This piece is the hidden backbone of a brace's plastic calf shell: it links the knee unit above to the ankle bar below. From the ankle pivot, with x forward, y up and z away from the leg, the ankle bar is 22 mm wide, ends at y = 103 and has its inner face at z = −1. Three M5 screws come through it at x = 0 and y = 57, 76 and 95. The knee unit's adapter lies on z = 3, with M5 screws at (30.6, 339.6), (42.5, 337.9) and (52.7, 375.3). The leg's padding starts at z = −7 beside the bar's lower screw and at z = −17 at the top. The plastic can't take the bending, which is 120 N m from the ankle and 130 N m from the knee, in the plane of the bar. An elastic adhesive holds the piece in its shell. 400 a year.

Both joints must be tied together in metal, along a line that leans forward and inward. I mill it from 7075 plate: strong, light and economical at 400 a year without a forging die.

The body is a 5 mm tail that follows the padding, tilted 1.6° inward. The bar and the adapter stay parallel to each other, so their two seats are ramped on the tail: a lap under the bar, and a pad under the adapter, 17 to 18 mm thick with the tail. The pad gives the three M5 threads 12.5 mm of depth. Under the bar's end the lap runs out in an R6 curve, as a sharp step would concentrate stress there.

Nine holes of 9 to 14 mm save mass, and the adhesive fills them as keys. At the lowest hole the tail is 27.2 mm wide. Its section modulus is 5 × (27.2³ − 9³) / (6 × 27.2) = 594 mm³, so 120 N m gives 200 MPa.

CAD program (build123d, mm):

```python
"""Calf anchor. The origin is the middle of the tail's lower end, on the side toward the leg: (0, 50, -6) from the ankle pivot.
X runs forward, Y up the tail and Z out of it, so that Y and Z are tilted 1.6 degrees from the brief's."""

import math
from collections import namedtuple
from build123d import *

KNEE_Z = 505
ANKLE_X, ANKLE_Z = -47, 92
UNIT_Y = -80
ANKLE_Y = -69
SHANK_LEAN = 8
BOND = 0.3  # only the default of widened(), which this piece doesn't use
POINT = math.tan(math.radians(20))
Bore = namedtuple("Bore", "at along d depth kind sink pitch thread point", defaults=("drill", 0, 0, 0, POINT))
DOWN = (0, 0, -1)
ARM_BACK = -2
SWIVEL_ROOM, ADAPTER_T = 1.1, 4.9  # the gap over the adapter's plate, and that plate's thickness
ADAPTER_Z = (ARM_BACK - SWIVEL_ROOM - ADAPTER_T, ARM_BACK - SWIVEL_ROOM)
ADAPTER_PAD = (-69, -81, 0)
ADAPTER_SCREWS = ((-6, -75, ADAPTER_PAD[2]), (6, -75, ADAPTER_PAD[2]), (10.9, -36.5, ADAPTER_Z[1]))
SHIN_W = 22
SHIN_T = 5
SHIN_Y = (18, 103)
SHIN_FACE = 4
LAP_SCREWS = (57, 76, 95)  # to the calf anchor
UNIT = Plane(origin=(0, UNIT_Y, KNEE_Z), x_dir=(1, 0, 0), z_dir=(0, -1, 0)).location
LEVER = UNIT * Rot(0, 0, -SHANK_LEAN)
ANKLE = Plane(origin=(ANKLE_X, ANKLE_Y, ANKLE_Z), x_dir=(1, 0, 0), z_dir=(0, -1, 0)).location
TAIL_T = 5
TAIL_START = 50
TAIL_TILT = 1.6
PAD_R = 5.3
LAP_END, LAP_RUNOUT = SHIN_Y[1] - TAIL_START, 6  # under the bar's end the lap runs out into the tail with this radius
TAIL = ANKLE * Pos(0, TAIL_START, SHIN_FACE - SHIN_T - TAIL_T) * Rot(-TAIL_TILT, 0, 0)
TAIL_OUTLINE = ((-SHIN_W / 2, 0, 3), (SHIN_W / 2, 0, 3), (15, 45, 60), (19, 138, 300), (28, 188, 200), (44, 233, 200), (56, 272, 100), (60.5, 333, 7),
                (46, 333, 7), (23, 294, 15), (20, 272, 60), (9, 233, 200), (-5, 193, 200), (-SHIN_W / 2, 138, 300))
TAIL_KEYS = tuple(Bore((x, y, TAIL_T), DOWN, d, TAIL_T + 0.5, "flat") for x, y, d in (  # the adhesive fills them
    (2.5, 72, 9), (3, 93, 10), (3.5, 114, 11), (4, 136, 12), (7, 158, 13), (10.5, 180, 14), (16, 203, 14), (24, 226, 14), (31, 249, 14)))
PAD_TOP, LAP = (Plane(TAIL.inverse() * frame) for frame in (LEVER * Pos(0, 0, ADAPTER_Z[0]), ANKLE * Pos(0, 0, SHIN_FACE - SHIN_T)))
CALF_ANCHOR_BORES = tuple(Bore(tuple(plane.from_local_coords(p[:2])), tuple(-plane.z_dir), 5, depth, "tap", 0, 0.8, thread)
                          for plane, places, depth, thread in ((PAD_TOP, ADAPTER_SCREWS, 14.5, 12.5), (LAP, [(0, y) for y in LAP_SCREWS], 10, 8.2)) for p in places)


def rounded(corners, plane=Plane.XY):
    """A polygon of (x, y, corner radius)."""
    with BuildSketch() as sketch:
        Polygon(*(c[:2] for c in corners), align=None)
        for x, y, radius in corners:
            if radius:
                fillet(sketch.vertices().sort_by_distance((x, y, 0))[0], radius)
    face = sketch.face()
    return plane * (face if face.normal_at().Z > 0 else -face)


def half_section(profile, bore=()):
    """The half section of a turned piece from its outside and its bore, both as (diameter, z) from the lower end."""
    inside = bore or ((0, profile[0][1]), (0, profile[-1][1]))
    return rounded([(d / 2, z, 0) for d, z in (*profile, *reversed(inside))], Plane.XZ)


def drill(bores):
    """Cuts the holes in the piece that is being built. Threads are plain, at the major diameter."""
    for b in bores:
        core = b.d - b.pitch
        wall = [(b.d, 0), (b.d, b.thread), (core, b.thread), (core, b.depth)] if b.kind == "tap" else [(b.d, 0), (b.d, b.depth)]
        if b.sink:
            wall[:1] = [(b.sink, 0), (b.d, (b.sink - b.d) / 2)]
        tip = b.depth + (0 if b.kind == "flat" or core > 20 else core / 2 * b.point)
        plane = Plane(origin=b.at, z_dir=b.along)
        revolve(plane * half_section(wall, ((0, 0), (0, tip))), Axis(b.at, b.along), mode=Mode.SUBTRACT)


def widened(outline, by=BOND):
    with BuildSketch() as sketch:
        add(outline)
        offset(amount=by)
    return sketch.sketch


def pad_outline():
    """Round the adapter's three screws."""
    return widened(rounded([(*b.at[:2], 0) for b in CALF_ANCHOR_BORES[:3]]), PAD_R)


with BuildPart() as anchor:
    extrude(rounded(TAIL_OUTLINE), TAIL_T)
    with BuildPart():
        extrude(pad_outline(), 25)
        split(bisect_by=PAD_TOP, keep=Keep.BOTTOM)
    with BuildPart():
        extrude(rounded((*TAIL_OUTLINE[:2], (SHIN_W / 2, LAP_END, 0), (-SHIN_W / 2, LAP_END, 0))), 25)
        split(bisect_by=LAP, keep=Keep.BOTTOM)
        with Locations((0, LAP_END, TAIL_T + LAP_RUNOUT)):
            Cylinder(LAP_RUNOUT, 2 * SHIN_W, rotation=(0, 90, 0), mode=Mode.SUBTRACT)
    drill((*CALF_ANCHOR_BORES, *TAIL_KEYS))

result = anchor.part
```
